Behind the backrest of a massage chair a roller carriage runs up and down, and three of these guards span the back frame behind it, tie its two side tubes together and, at the lower two places, carry the plastic rear cover. Measured from the middle of the back (x across) and from the track's centre line (depth rearward), the side tubes are 20 mm wide, centred at x = ±215, with their rear faces 8 mm in front of that line; the carriage passes 83 mm deep and ±153 mm wide, a 7 mm cable hangs at x = -170 and 96 mm deep, and the cover and its handle seat 130 mm deep, on screws at x = ±166 and ±147. Someone who tips the chair by its handle pulls rearward with about 550 N at each of the ±147 screws. We need 6,000 a year, all alike.

One U of 20 x 20 x 2 mm square tube in S235 does all three jobs. It is bent in two places, drilled in a jig, then welded to the side tubes and coated with the frame. Its width matches the side tubes, so the ends sit flush on their rear faces.

The cross piece has its centre line 120 mm deep. That puts its outer face at the cover's 130 mm and leaves 27 mm behind the carriage. The 60 mm bend radius, three times the tube's width, still clears the hanging cable by about 7 mm.

With 550 N acting 68 mm inside each leg, the corner sees at most 37 N m, or 37,000 / 725 = 51 MPa with the tube's rounded corners.

All four 3.3 mm pilot holes are in every hoop, so that any hoop fits any place. The outer pair lies 11 mm into the bends, where the face falls back by 0.9 mm; the cover's screws have to pull that up.

The model, in build123d:

```python
"""Hoop. X runs across the back, and Y forward from the track's centre line, so that depths are negative."""

from functools import cache
from build123d import *

HANDS = (1, -1)  # the sitter's left, then right
PILOT_D = 3.3
HANDLE_SCREW_X = 147
WELL_X = 166
HOOP_DEPTH = 120
HOOP_TUBE = 20
HOOP_RADIUS = 60
HOOP_FACE = HOOP_DEPTH + HOOP_TUBE / 2
TUBE = 40
TUBE_X = 215
TUBE_Z = 28


def rod(start, end, d):
    way = Vector(end) - Vector(start)
    return Solid.make_cylinder(d / 2, way.length, Plane(start, z_dir=way))


HOOP_HOLES = [((hand * x, -HOOP_FACE - 1, 0), (hand * x, -HOOP_FACE + 4, 0), PILOT_D) for hand in HANDS for x in (HANDLE_SCREW_X, WELL_X)]


@cache
def make_hoop():
    top = TUBE_Z - TUBE / 2
    with BuildPart() as part:
        with BuildLine() as path:
            FilletPolyline((TUBE_X, top), (TUBE_X, -HOOP_DEPTH), (-TUBE_X, -HOOP_DEPTH), (-TUBE_X, top), radius=HOOP_RADIUS)
        with BuildSketch(Plane((TUBE_X, top, 0), x_dir=(1, 0, 0), z_dir=(0, -1, 0))):
            RectangleRounded(HOOP_TUBE, HOOP_TUBE, 3)
            RectangleRounded(HOOP_TUBE - 4, HOOP_TUBE - 4, 1, mode=Mode.SUBTRACT)
        sweep(path=path.line)
        add([rod(*hole) for hole in HOOP_HOLES], mode=Mode.SUBTRACT)
    return part.part


result = make_hoop()
```
